A punching machine's ram holds a ten-blade cluster punch by this part, which also backs the four middle blades. Heights count from its free end in the ram.

- Ram: 20 mm bore, play 0.01 mm, up to height 40. It grips a 13.5 mm neck between a 10 degree face starting at 17 and a 45 degree cone ending at 28.
- Surrounding ring: 23 mm bore with 0.3 mm chamfers, up to a ledge at 44; then a 31 mm recess, root R0.8, play 0.01 mm, up to 55.
- Blade heads, 22 x 4.6 mm, bear at height 55, 3.6 and 10.8 mm either side of the axis, level with the ring within 0.005 mm.
- An M4 set screw presses on the side at 46.5.
- Loads, up to 300 times a minute: 59 kN of compression from the blades, then 30 kN of pull through the neck.
- Oil mist; 300 a year.

The pull and the shocks come at every stroke, so toughness counts before wear: tool steel S7 at 54 HRC. The part is round throughout. It is turned from bar, hardened, then ground on shank, shoulder and boss.

The neck carries 30 kN on 143 mm², about 210 MPa. Its corners have R1.

A boss 31 mm across and 11 mm high fills the recess from ledge to blades. It rests on the ledge over about 223 mm², so four blades press with 59 kN / 223 mm² = about 265 MPa. The shoulder's R1.5 ends at 11.5 mm radius, just where the ring's bore begins, and a 1 mm chamfer clears the recess's R0.8 root. The boss's height is ground to match the recess, since a step there would load the blades unevenly.

A fine ring line, 0.5 mm wide, runs round the shank.

CAD program (CadQuery, mm):

```python
"""Holder."""

import math
import cadquery as cq

FIT = 0.01  # play of ground fits
SHANK_D, SHANK_L, SHANK_EDGE = 20, 40, 0.6  # the length counts from the ring's back
LINE_Z, LINE_W, LINE_DEPTH = 11, 0.5, 0.2  # ring line, as wide as the narrowest grooving tool
COLLAR_H, COLLAR_SLOPE = 17, 10
NECK_D, NECK_R = 13.5, 1
NECK_END, NECK_SLOPE = 28, 45
BOSS_D, BOSS_H, BOSS_EDGE, SHOULDER_R = 31, 11, 1, 1.5
RING_T = 12
TONGUE_H = 3


def tan(degrees):
    return math.tan(math.radians(degrees))


FACE_Z = SHANK_L + RING_T
SEAT_Z = FACE_Z + TONGUE_H
SHOULDER_Z = SEAT_Z - BOSS_H


def holder_outline():
    """Corners of the holder's half section, from the shank's end: (r, z, radius)."""
    r, neck, boss = (SHANK_D - FIT) / 2, NECK_D / 2, (BOSS_D - FIT) / 2
    return [(0, 0, 0), (r, 0, SHANK_EDGE), (r, COLLAR_H, SHANK_EDGE),
            (neck, COLLAR_H + (r - neck) * tan(COLLAR_SLOPE), NECK_R),
            (neck, NECK_END - (r - neck) * tan(NECK_SLOPE), NECK_R), (r, NECK_END, 0),
            (r, SHOULDER_Z, SHOULDER_R), (boss, SHOULDER_Z, 0), (boss, SEAT_Z, 0), (0, SEAT_Z, 0)]


def corner(r, z):
    return cq.selectors.NearestToPointSelector((r, z, 0))


corners = holder_outline()
points = [(r, z) for r, z, _ in corners]
section = cq.Sketch().polygon([*points, points[0]])
for r, z, radius in corners:
    if radius:
        section.reset().vertices(corner(r, z)).fillet(radius)
section.reset().vertices(corner(BOSS_D / 2, SHOULDER_Z)).chamfer(BOSS_EDGE)
section.reset().push([(SHANK_D / 2, LINE_Z)]).rect(2 * LINE_DEPTH, LINE_W, mode="s").reset()

result = cq.Workplane("XZ").placeSketch(section).revolve(360, (0, 0, 0), (0, 1, 0))
```
